This cover closes the outer side of a robot wrist's bend reducer and forms the end of its grease room.

- Datum: the reducer's outer flange face, 268 mm in diameter.
- A 207.9 mm spigot stands 5 mm out of that face; the turning input shaft, 36 mm thick, stands out 4 mm.
- The reducer brings its own O-ring in the face, between 220 and 228 mm diameter.
- Sixteen M8 screws on a 242 mm circle pass through cover and reducer flange into the wrist body.
- Grease enters at the centre through an M10 nipple and must reach two 16 mm ports, 32 mm off the axis.
- Outside: weld spatter, knocks and water, IP67.
- The deburring drum takes pieces up to 300 mm.
- 400 a year.

Everything about this cover is round, so it is turned from aluminium 6061 bar. That needs no pattern and gives the flat sealing face directly.

The flange is 270 mm across and 16 thick. A 208 mm recess, 6 deep, centres it on the reducer's spigot, and the flat land outside it covers the O-ring. The M8 heads sit in 7 mm counterbores with 9 mm of metal beneath them.

The middle rises as a crown, 202 mm at its foot, with a 176 mm hollow inside. Grease spreads there from the nipple to both ports, and the input shaft turns free. The crown is 10 mm thick and tapped M10 right through for the nipple. Its edge is sloped and broken. The rim also has one blind M6 thread.

At 270 mm it fits the drum for tumbling, and is then painted on the outside only. The recess, the flat land, the screw seats and the threads are masked: the recess has just 0.05 mm of play a side on the spigot, which a coat of paint would fill.

CAD program (build123d, mm):

```python
"""Bend cover. Its axis is Z; the reducer's outer flange face lies at z = -142, and the cover's outside faces -Z."""

import math
from collections import namedtuple
from build123d import *

Flat = namedtuple("Flat", "side low high floor top corner", defaults=(40,))  # face or pocket between two corners
Back = namedtuple("Back", "side d root floor top")  # far side of a flange, from its rim d in to the root
Holes = namedtuple("Holes", "side points d top depth kind", defaults=("drill",))  # drill, flat, ream, tap or tap through
Slot = namedtuple("Slot", "side start end floor top")  # one pass of the end mill, between two centres
Round = namedtuple("Round", "outside inside", defaults=((),))  # contours of (diameter, z), z rising
PITCH = {3: 0.5, 4: 0.7, 5: 0.8, 6: 1, 8: 1.25, 10: 1.5, 12: 1.75, 16: 2, 20: 2.5, 24: 3}
CLEAR = {3: 3.4, 4: 4.5, 5: 5.5, 6: 6.6, 8: 9, 10: 11, 12: 13.5, 16: 17.5}
CENTRE = (0, 0)
LEAD = 0.8
EDGE = 0.5
END_MILL = 20


def sign(side):
    return 1 if side[0] == "+" else -1


def polar(radius, angle, at=CENTRE):
    return at[0] + radius * math.cos(math.radians(angle)), at[1] + radius * math.sin(math.radians(angle))


def ring(radius, count, first=0, at=CENTRE):
    return [polar(radius, first + 360 * k / count, at) for k in range(count)]


def oblong(u0, v0, u1, v1, radius=0):
    return [(u0, v0, radius), (u1, v0, radius), (u1, v1, radius), (u0, v1, radius)]


def steps(start, *lands, bore=False):
    """The contour of a shaft or bore from lands (diameter, end), with each outer edge chamfered."""
    way, points = -1 if bore else 1, []
    for k, (d, end) in enumerate(lands):
        before, after = (min(EDGE, way * (d - lands[n][0]) / 4) if 0 <= n < len(lands) else EDGE for n in (k - 1, k + 1))
        points += [(d - 2 * way * before, start), (d, start + before)] if before > 0 else [(d, start)]
        points += [(d, end - after), (d - 2 * way * after, end)] if after > 0 else [(d, end)]
        start = end
    return points


def bores(start, *lands):
    return steps(start, *lands, bore=True)


BEND_SPIGOT = 208
COVER_INNER = -142
COVER_RIM = -158
COVER_CROWN = -178
BEND_COVER_HOLES = ring(121, 16)
BEND_COVER = Round(
    [(184, COVER_CROWN), (194, COVER_CROWN + 2), (199, COVER_CROWN + 7), (202, COVER_RIM), (266, COVER_RIM), (270, COVER_RIM + 2), (270, COVER_INNER)],
    [(0, COVER_CROWN + 10), (176, COVER_CROWN + 10), *bores(COVER_CROWN + 10, (176, COVER_INNER - 6), (BEND_SPIGOT, COVER_INNER))[2:]])
BEND_COVER_CUTS = [Holes("-Z", BEND_COVER_HOLES, 15, COVER_RIM, 7, "flat"), Holes("-Z", BEND_COVER_HOLES, CLEAR[8], COVER_RIM + 7, 9),
                   Holes("-Z", [CENTRE], 10, COVER_CROWN, 10, "tap through"), Holes("-Z", ring(121, 1, 101.25), 6, COVER_RIM, 8, "tap")]


def point(side, at, level):
    place = list(at)
    place.insert("XYZ".index(side[1]), level)
    return Vector(*place)


def plane(side, level=0, at=CENTRE):
    """The work plane that faces that side."""
    return Plane(point(side, at, level), x_dir=point(side, (1, 0), 0), z_dir=point(side, CENTRE, sign(side)))


def on(side, level=0, at=CENTRE, turn=0):
    return plane(side, level, at).location * Rot(0, 0, turn)


def closed(bends):
    """The face inside a chain of corners (one point) and arcs (three), joined by lines."""
    edges = []
    for here, following in zip(bends, bends[1:] + bends[:1]):
        if len(here) == 3:
            edges.append(Edge.make_three_point_arc(*here))
        if (following[0] - here[-1]).length > 1e-6:
            edges.append(Edge.make_line(here[-1], following[0]))
    return Face(Wire(edges))


def outline(corners):
    """A polygon of (u, v) or (u, v, corner radius)."""
    points, bends = [Vector(c[0], c[1]) for c in corners], []
    for k, (here, corner) in enumerate(zip(points, corners)):
        if len(corner) < 3 or not corner[2]:
            bends.append([here])
            continue
        back, ahead = (points[k - 1] - here).normalized(), (points[(k + 1) % len(points)] - here).normalized()
        half = math.acos(back.dot(ahead)) / 2
        run, sag = corner[2] / math.tan(half), corner[2] / math.sin(half) - corner[2]
        bends.append([here + back * run, here + (back + ahead).normalized() * sag, here + ahead * run])
    return closed(bends)


def belt(circles, inset=0):
    """The outline of a belt laid anticlockwise round circles (u, v, radius); it passes outside those of negative radius."""
    circles = [(u, v, r - inset) for u, v, r in circles]
    normals = [math.degrees(math.atan2(b[1] - a[1], b[0] - a[0]) - math.acos((a[2] - b[2]) / math.dist(a[:2], b[:2])))
               for a, b in zip(circles, circles[1:] + circles[:1])]
    bends = []
    for k, (u, v, r) in enumerate(circles):
        sweep = (normals[k] - normals[k - 1]) % math.copysign(360, r)
        bends.append([Vector(*polar(r, normals[k - 1] + sweep * part, (u, v))) for part in (0, 0.5, 1)])
    return closed(bends)


def spun(axis, section, at=CENTRE):
    """A body of revolution from corners (radius, level) about a line along X, Y or Z."""
    return on("+" + axis, 0, at) * Solid.revolve(Plane.XZ * outline(section), 360, Axis.Z)


def hole_section(cut):
    """Corners (radius, height over the mouth) of a drilled, counterbored, reamed or tapped hole."""
    r, depth = cut.d / 2, cut.depth
    section = [(0, 0.01), (r, 0.01), (r, -depth)]
    if cut.kind in ("tap", "ream"):
        core, end = ((cut.d - PITCH[cut.d]) / 2, depth + 2 * PITCH[cut.d]) if cut.kind == "tap" else (r - 0.15, depth + 1)
        return section + [(core, -depth), (core, -end), (0, -end - core * math.tan(math.radians(20)))]
    return section + [(0, -depth)]


def removed(cut):
    """The bodies that a machined feature takes away."""
    if isinstance(cut, Holes):
        hole = spun("Z", hole_section(cut))
        return [on(cut.side, cut.top, at) * hole for at in cut.points]
    if isinstance(cut, Back):
        return [spun(cut.side[1], oblong(cut.root / 2, cut.floor, cut.d / 2 + 5, cut.top))]
    depth = abs(cut.top - cut.floor)
    if isinstance(cut, Slot):
        bed = plane(cut.side, cut.floor)
        ends = [bed.to_local_coords(point(cut.side, at, cut.floor)) for at in (cut.start, cut.end)]
        return [bed.location * Solid.extrude(belt([(end.X, end.Y, END_MILL / 2) for end in ends]), (0, 0, depth + 0.2))]
    if isinstance(cut, Flat):
        middle, (u, v) = [(a + b) / 2 for a, b in zip(cut.low, cut.high)], [(b - a) / 2 for a, b in zip(cut.low, cut.high)]
        return [on(cut.side, cut.floor, middle) * Solid.extrude(outline(oblong(-u, -v, u, v, cut.corner)), (0, 0, depth + 0.2))]
    r = cut.d / 2
    mouth = [(r, depth - LEAD), (r + LEAD + 0.2, depth + 0.2)] if cut.fit else [(r, depth + 0.2)]
    return [on(cut.side, cut.floor, cut.at) * spun("Z", [(0, 0), (r, 0), *mouth, (0, depth + 0.2)])]


def machine(cuts):
    for cut in cuts:
        add(removed(cut), mode=Mode.SUBTRACT, clean=False)


def turned(shape):
    """Revolves the section between a piece's outer and inner contours."""
    inside = list(shape.inside)
    if not inside or inside[0][0] == 0:
        inside.insert(0, (0, shape.outside[0][1]))
    if inside[-1][0] == 0:
        inside.append((0, shape.outside[-1][1]))
    revolve(Plane.XZ * outline([(d / 2, z) for d, z in shape.outside + inside[::-1]]), Axis.Z)


shape = BEND_COVER
cuts = BEND_COVER_CUTS

with BuildPart() as piece:
    turned(shape)
    machine(cuts)

result = piece.part
```
